Each end of a tracked drill rig's welded hull needs a horizontal member that holds the top of the steering kingpin. 24 a year; wet and gritty.

Datum: hull centre, x toward this end, y across.
- Kingpin, 40 mm, at x 608, y 0. Its boss, 62 mm across and 20 mm high, is welded on top.
- The axle pushes up here with 14 kN and sideways with 30 kN, the latter 15 mm below this part's underside.
- Below: an end wall with its outer face at x 560. Above: one with its inner face at x 642 and outer face at x 650, ±270 wide there. Both bend back to the sides, ±377 from x 477, with 26 mm outside radius, and end at x 410, where they meet the side walls.
- Outside the upper wall, a bent axle mount lands at x 755, ±208 wide; its ends splay to ±243 at the wall.
- An 8 mm cross wall stands on it from x 461 to 469: from side to side at the front, but only from y 225 to 369 at the rear.
- At the rear, a 70 mm jack passes at x 512, y 155, with a 5 mm lead 50 mm to each side of its axis in y. A 140 mm square post stands here round all three.
- Also at the rear: earth screw M8 at x 540, y −20; guard screws M6 at x 480 and 600, y ±70.

The kingpin stands between two walls, one below and one above, so this part works as a short bridge 82 mm long. 14 kN at 48 and 34 mm from its ends gives 0.28 kN·m. On a strip 150 mm wide, less the pin's 41 mm hole, 10 mm plate sees about 153 MPa against 355. The 30 kN acts 20 mm below the plate's middle and tips the boss with up to 0.61 kN·m, of which 48/82, or 0.36 kN·m, adds to the first. The plate alone would then see about 350 MPa, right at its limit. The boss makes the strip deeper there, and the two together see about 140 MPa, so its weld must run all round. The boss ends only 3 mm from the upper wall, so it is welded on before that wall, with a bead of no more than 3 mm on that side.

A flat plate does all of this, so I cut it by laser from S355 and drill and tap the threads in a jig. The outline follows the walls, with the same 26 mm corners, so that the welds have an even edge. Outside the upper wall it runs on as a lip to x 755, which closes the axle mount into a box.

The jack's opening is a slot 80 by 124 mm: 5 mm clear on each side of the jack, and long enough for the two leads. I cut it in both ends' plates, so that one part serves front and rear. The inner edge stops at x 440, just past the post, and leaves the hull open for cables.

CAD program (build123d, mm):

```python
"""Shelf."""

from math import dist, radians, tan
from build123d import *

WALL = 8
WALL_BEND = 18
HALF_WIDTH, SIDE_X, CORNER_X = 377, 410, 477
NOSE_X = 650
NOSE_HALF = 270
SHELF_T = 10
SHELF_X = 440
MOUNT_X = 755
MOUNT_HALF = 208
MOUNT_TIP = 243
KINGPIN_X = 608
PIN_D = 40
TAIL_POST_AT = (512, 155)
EARTH_AT = (540, -20)
GUARD_FLANGE = 36
LEAD_GUARD_HALF = 44


def grid_of(x, y, centre=(0, 0)):
    return [(centre[0] + i * x, centre[1] + j * y) for i in (-1, 1) for j in (-1, 1)]


LEAD_GUARD_SCREWS = grid_of(60, LEAD_GUARD_HALF + GUARD_FLANGE - 10, (540, 0))


def outline(points, plane=Plane.XY):
    """A closed outline through (x, y) or (x, y, corner radius)."""
    turning = sum(a[0] * b[1] - b[0] * a[1] for a, b in zip(points, [*points[1:], points[0]]))
    points = points if turning > 0 else points[::-1]
    with BuildSketch(plane) as sketch:
        Polygon(*[p[:2] for p in points], align=None)
        for x, y, radius in (p for p in points if len(p) > 2 and p[2]):
            fillet(sketch.vertices().sort_by_distance((x, y, 0))[0], radius)
    return sketch.sketch


def mirrored(points):
    """The half outline at +y, closed by its mirror image."""
    return [*points, *[(p[0], -p[1], *p[2:]) for p in points[::-1] if p[1]]]


def chamfered(profile):
    """The corners of a profile (r, z) or (r, z, chamfer)."""
    corners = []
    for before, (r, z, *size), after in zip([profile[-1], *profile], profile, [*profile[1:], profile[0]]):
        for other in (before, after) if size else ():
            share = size[0] / dist((r, z), other[:2])
            corners.append((r + (other[0] - r) * share, z + (other[1] - z) * share))
        if not size:
            corners.append((r, z))
    return corners


def half_section(profile):
    """The section that is revolved about z."""
    return outline(chamfered(profile), Plane.XZ)


def top(z):
    return Plane.XY.offset(z)


def seats(face, spots):
    """The places of a hole pattern on a face, z out of the face."""
    flip = -1 if face.z_dir.Z < -0.99 else 1
    return [face.location * Pos(x, flip * y) for x, y in spots]


def sink(face, spots, steps, point):
    """Cuts stepped holes, [(diameter, depth), ...], into the part that is being built."""
    profile, z = [(0, 0)], 0
    for d, depth in steps:
        profile += [(d / 2, z), (d / 2, -depth)]
        z = -depth
    profile.append((0, z - point * steps[-1][0] / 2 / tan(radians(59))))
    tool = Solid.revolve(half_section(profile).face(), 360, Axis.Z)
    add([place * tool for place in seats(face, spots)], mode=Mode.SUBTRACT)


def bore(face, spots, d, depth):
    """Through holes, or holes with a flat floor."""
    sink(face, spots, [(d, depth)], False)


def tap_through(face, spots, size, depth):
    bore(face, spots, size, depth)


def window(sketch, depth):
    extrude(sketch, depth, both=True, mode=Mode.SUBTRACT)


def slot_outline(centre, length, width, angle=0, plane=Plane.XY):
    with BuildSketch(plane) as sketch:
        with Locations(centre):
            SlotOverall(length, width, rotation=angle)
    return sketch.sketch


OUTER_BEND = WALL_BEND + WALL

with BuildPart() as part:
    edge = [(MOUNT_X, MOUNT_HALF, 3), (MOUNT_X - 18, MOUNT_HALF), (NOSE_X, MOUNT_TIP), (NOSE_X, NOSE_HALF, OUTER_BEND), (CORNER_X, HALF_WIDTH, OUTER_BEND), (SIDE_X, HALF_WIDTH), (SIDE_X, HALF_WIDTH - 20), (SHELF_X, HALF_WIDTH - 20, 10)]
    extrude(outline(mirrored(edge)), SHELF_T)
    bore(top(SHELF_T), [(KINGPIN_X, 0)], PIN_D + 1, SHELF_T)
    window(slot_outline(TAIL_POST_AT, 124, 80, 90), SHELF_T)  # for the tail jack and the cables beside it
    tap_through(top(SHELF_T), [EARTH_AT], 8, SHELF_T)  # earth screw
    tap_through(top(SHELF_T), LEAD_GUARD_SCREWS, 6, SHELF_T)

result = part.part
```
